This part closes the rear end of a tracked chassis's side beam and carries the travel drive's bracket behind it. Sizes run from the track's middle plane (x, outboard positive) and from the ground (z).

- In front: an open-bottomed channel, x ±110, z 85 to 335, walls 7.94 mm. A crossbeam's rear wall is flush with its end, from x −110 inward, z 183 to 335. Inside the channel an upright stay, 6.35 mm thick, runs forward from this part at x −59 to −53, and is welded to it from z 122 to 317.
- Behind: a drive plate at x −94 to −78, and a rim 6.35 mm thick at x −148 to −48. The rim's legs meet this part with their outer faces at z 117 and 332. Between the legs a web, also 6.35 mm thick, is welded to this part in the stay's plane.
- The track's lower run passes through. Lifted by a stone, its rubber reaches z 90 within x ±88, and its guide horns reach z 118 within x ±42.
- Load: 26 kN upward at the drive's axis, 277 mm behind; separately, 47 kN forward in the track's middle plane.
- Mud and stones. 300 a year.

One plate has to join three things: channel with its stay, crossbeam and drive bracket. I cut it from 12.7 mm S355 by laser, 272 mm wide and 252 mm high, with everything in the outline.

It reaches inboard to x −158. That leaves 10 mm beyond the rim for a weld and laps 48 mm over the crossbeam's rear wall.

The upward load gives 26 kN × 277 mm = 7.2 kNm, or about 34 kN in each leg of the rim. The upper leg lands almost opposite the top sheets of channel and crossbeam, so its force passes nearly straight through. The lower leg is backed where it crosses the channel's inner wall and again at the stay's foot, and the plate's thickness has to carry the rest. The forward load acts 86 mm outboard of the drive plate, which adds 47 kN × 86 mm = 4.0 kNm. It presses hardest near the web, and there the stay stands straight in front.

The bottom is arched for the track: up to z 100 across the rubber and to z 135 over the horns. That leaves 10 mm and 17 mm clear with the track lifted. The arch's corners have 10 mm radii.

The part in OpenSCAD (millimetres):

```openscad
// End plate. x is outboard and y is the height above the ground, the brief's z; the thickness lies evenly about z = 0.

$fn = 96;

THIN = 7.94;
MEDIUM = 12.7;
BEAM_W = 220;
BEAM_BOTTOM = 85;
BEAM_INSIDE = BEAM_W - 2 * THIN;
END_IN = 158;
END_OUT = 114;
END_TOP = 337;
ARCH_Z = 135;
ARCH_TOP_W = 80;
ARCH_W = 96;
RELIEF_Z = 100;
RELIEF_W = 180;
ARCH_R = 10;
CORNER_R = 4;

// A half outline, completed across its first axis' zero.
function both_sides(points) = concat(
    points,
    [for (i = [len(points) - 1 : -1 : 0]) [-points[i][0], points[i][1]]]
);

// The way of the lower run through a plate across the channel, as (x, z)
module track_arch() {
    // The flanks meet the beam's inside at its bottom and run on down to the ground
    flare = (BEAM_INSIDE - RELIEF_W) / 2 / (RELIEF_Z - BEAM_BOTTOM);
    half = [
        [RELIEF_W / 2 + flare * RELIEF_Z, 0],
        [RELIEF_W / 2, RELIEF_Z],
        [ARCH_W / 2, RELIEF_Z],
        [ARCH_TOP_W / 2, ARCH_Z]
    ];
    offset(r = -ARCH_R) offset(delta = ARCH_R)
        offset(r = ARCH_R) offset(delta = -ARCH_R)
            polygon(both_sides(half));
}

module plate() {
    linear_extrude(height = MEDIUM, center = true)
        difference() {
            offset(r = CORNER_R) offset(delta = -CORNER_R)
                translate([-END_IN, BEAM_BOTTOM])
                    square([END_OUT + END_IN, END_TOP - BEAM_BOTTOM]);
            track_arch();
        }
}

plate();
```
